- Holds a lithium-ion pack down inside a sealed pool robot, which may stand on its tail or be turned over. It also carries the main circuit board above the pack.
- Datum: centre of the pack, on the box's floor.
- Pack: 168 × 68 × 38 mm, 0.92 kg, lying on a 3 mm foam pad that should be squeezed by about a third.
- Four posts, 11 mm high, at (±38, ±42.5) mm take 3.5 mm screws from above.
- Board: 130 × 68 mm, with 3.2 mm holes at (±60, ±29) mm for 2.9 mm screws. It needs a few millimetres of air underneath.
- Other boards begin 88 mm to each side of the centre.
- Two drive motors, 36 mm in diameter, lie crosswise ahead of the pack. Their axes are 55.3 mm in front of the centre and 27 mm above the floor, and their inner ends 52 mm to each side of the centre.
- Dry, warm, next to cells: the material must not feed a fire.
- 100,000 a year.

Pack and board sit one above the other, so a single plate between them can do both jobs. It is 2.5 mm of flame-retardant PC-ABS, moulded with its feet and posts.

The plate's underside is 40.1 mm above the floor. Pad and pack together would reach 41 mm, so tightening the screws squeezes the pad by 0.9 mm, or 30%. That holds the pack's 9 N in any position and takes up its tolerance.

The screw posts end far below the pack's top. Four deep wells therefore reach down beside it, at least 1.3 mm clear of its sides, and the screw heads sit at their bottoms. Four bosses lift the board 7.5 mm above the plate.

The plate is 136 mm wide, which leaves 20 mm to the boards at each side, and narrows to 96 mm at the front, where it passes between the drive motors with 4 mm to spare on each side. Two windows, 40 × 44 mm, save material over the middle of the pack.

The model, in CadQuery:

```python
"""Battery tray, drawn in the robot's coordinates, with the front toward -y and z up: the brief's datum lies at (0, -80, 39)."""

import math
import cadquery as cq

WALL = 2.5
BOX_WALL = 3.0
LEAST_DRAFT = 0.55
BIG, SMALL = 3.5, 2.9
PILOT = {SMALL: 2.3}
CLEAR = {BIG: 3.9}
BOSS = {SMALL: 6.0}
WELL = 8.6  # room for a screw's head and its driver
BOX_Z = (36, 104)
BATTERY, BATTERY_Y, PAD_T = (168, 68, 38), -80, 3
TRAY_Z = BOX_Z[0] + BOX_WALL + PAD_T - 0.9 + BATTERY[2]  # the tray squeezes the pad
TRAY_FEET, TRAY_FOOT_Z = [(x, BATTERY_Y + y) for x in (-38, 38) for y in (-42.5, 42.5)], 50
MAIN_HOLES = [(x, y) for x in (-60, 60) for y in (-29, 29)]
MAIN_Z = TRAY_Z + 10


def tan(angle):
    return math.tan(math.radians(angle))


def turned(points, *profile):
    """A profile (r, z), revolved, at each of the points."""
    body = cq.Workplane("XZ").polyline(profile).close().revolve(360, (0, 0, 0), (0, 1, 0))
    return cq.Workplane("XY").pushPoints(points).eachpoint(body)


def rod(points, d, z0, z1, draft=0):
    """A round of diameter d at z0, which narrows toward z1 by the draft."""
    return turned(points, (0, z0), (d / 2, z0), (d / 2 - abs(z1 - z0) * tan(draft), z1), (0, z1))


def pilot(points, size, mouth, floor):
    """The cored hole for a thread-forming screw, with its lead-in."""
    r = PILOT[size] / 2 + 0.05
    return turned(
        points,
        (0, mouth),
        (r + 0.4, mouth),
        (r, mouth - 0.4),
        (r - (mouth - floor) * tan(LEAST_DRAFT), floor),
        (0, floor),
    )


def well(points, floor, mouth, t=0):
    """The way of a screw's head down to its seat; with t, the wall round it."""
    return rod(points, WELL + 2 * t, floor - t, mouth, -0.7)


top = TRAY_Z + WALL
posts = [(u, BATTERY_Y + v) for u, v in MAIN_HOLES]

# plate, narrower at the front
front, shoulder, back = BATTERY_Y - 52, BATTERY_Y - 36, BATTERY_Y + 50.5
plate = (
    cq.Workplane("XY", origin=(0, 0, TRAY_Z))
    .polyline([
        (48, front), (48, shoulder), (68, shoulder), (68, back),
        (-68, back), (-68, shoulder), (-48, shoulder), (-48, front),
    ])
    .close()
    .extrude(WALL)
)
plate = plate.edges("|Z").edges("<X or >X").fillet(4)
plate = plate.edges("|Z").edges("<Y").fillet(8)
plate = plate.edges(
    cq.selectors.BoxSelector((-49, shoulder - 1, TRAY_Z), (49, shoulder + 1, top))
).fillet(2)

windows = (
    cq.Workplane("XY", origin=(0, BATTERY_Y, TRAY_Z))
    .pushPoints([(-26, 0), (26, 0)])
    .rect(40, 44)
    .extrude(WALL)
    .edges("|Z")
    .fillet(6)
)

result = (
    plate
    .union(well(TRAY_FEET, TRAY_FOOT_Z + WALL, top, WALL))
    .union(rod(posts, BOSS[SMALL], MAIN_Z, top - 1, -0.7))
    .cut(well(TRAY_FEET, TRAY_FOOT_Z + WALL, top))
    .cut(pilot(posts, SMALL, MAIN_Z, TRAY_Z + 1))
    .cut(rod(TRAY_FEET, CLEAR[BIG], TRAY_FOOT_Z, TRAY_FOOT_Z + WALL))
    .cut(windows)
)
```
